- Stops a loose wear ring from sliding along the tail hose of a pool cleaner; one sits on each side of every ring.
- Hose: soft vinyl, 15 mm outside, with fine ribs along it.
- Wear ring: hole 15.8 mm, its edges rounded to 1 mm; web 4.6 mm thick. From 21 mm across it thickens to 7 mm. It must stay free to turn.
- Datum: the ring's middle plane. The keeper starts 2.6 mm from it.
- Rings follow each other every 60 mm, and the hose must still bend between them.
- Pushed along the hose by hand at assembly, without tools or glue.
- Worst load: about 5 N along the hose, when a ring snags and the cleaner pulls.
- Drags over vinyl and tile in chlorinated water.
- Fourteen per cleaner: 560,000 a year.

At more than half a million a year the keeper has to be one cheap moulding that holds by itself. The bore is 14.4 mm at its middle, so it squeezes the 15 mm hose by 0.6 mm. It opens to 15 mm at both faces, which lets it start onto the hose from either end.

It is 8 mm long and swells to just under 20 mm across. The ring's hole is 15.8 mm, so the ring would have to stretch by a quarter to climb over. The swell still stays inside the 21 mm at which the ring thickens. The rounded outside has little to catch on the floor, and the short length leaves most of each 60 mm free to bend.

Acetal keeps its size in water and lets the ring turn against it. The shape is the same both ways, so the mould parts at the middle and nobody can fit it backward. The grip against 5 N needs a test.

The part in CadQuery (millimetres):

```python
"""Ring keeper. The hose runs along z; the origin is the keeper's own middle, 6.6 mm from the ring's middle plane."""

import cadquery as cq

TAIL_D = 15
KEEPER_D = 21
KEEPER_W = 8

r, hole, half = KEEPER_D / 2, TAIL_D / 2 - 0.3, KEEPER_W / 2

profile = (
    cq.Sketch()
    .polygon(
        [
            (hole + 0.3, -half),
            (r - 1.6, -half),
            (r + 0.5, 0),
            (r - 1.6, half),
            (hole + 0.3, half),
            (hole, 0),
            (hole + 0.3, -half),
        ]
    )
    .vertices(">X")
    .fillet(8)
    .reset()
)

result = cq.Workplane("XZ").placeSketch(profile).revolve(360, (0, 0, 0), (0, 1, 0))
```
